- Last stop for a vertical carriage if its drive overruns; one at each end of travel, 80 a year.
- At the end of normal travel, the carriage's flat stop face, 18 wide, is 18 from the fixed face that carries the part.
- From the part's axis, a side wall stands 17 away. On the other side, a moving belt runs 13.6 away at the upper stop, and a sheet 1.5 thick lies 11 away on the lower fixed face.
- The carriage and what turns with it count as about 9 kg, at up to 2 m/s. After a fault the drive may go on pushing during the hit, with up to 1100 N.
- It must stop within 8 beyond normal travel, before other parts meet.
- Touched gently in set-up, hit hard only after a fault. It should recover and be easy to replace.
- Indoors, with traces of grease.

The hit carries ½ × 9 kg × (2 m/s)² = 18 J. At the lower end the drive and the weight push on with about 1200 N, which adds 9.6 J over 8 mm. Stopping in 8 mm then takes 27.6 J / 8 mm = 3450 N on average, so a soft rubber would bottom out. Polyurethane of 95 Shore A is stiff enough, recovers, and stands grease.

A plain cylinder, 18 mm across and 18 mm high, fills the gap and matches the stop's width. Its 254 mm² see about 14 MPa on average. At 90 Shore A, 7 mm of give would take up only about 18 J. 95 Shore A is about half as stiff again and takes up about 27 J, against 18 J + 1200 N × 7 mm = 26 J. So I estimate 7 mm of give at full speed; a drop test with 26 J must confirm it, as only 1 mm is in hand.

Squeezed that far, it swells to about 23 mm across on average, which leaves about 2 mm to the belt; the drop test must also show that the bulge at its middle stays clear. It spreads least at its glued end, beside the low sheet. It is sawn from rod and glued to the fixed face. With no hole or insert in it, the whole section works.

The part in OpenSCAD (millimetres):

```openscad
// Stroke buffer.

$fn = 96;

buffer = [18, 18]; // diameter, length

module boss(d, length) {
    cylinder(d = d, h = length);
}

boss(buffer[0], buffer[1]);
```
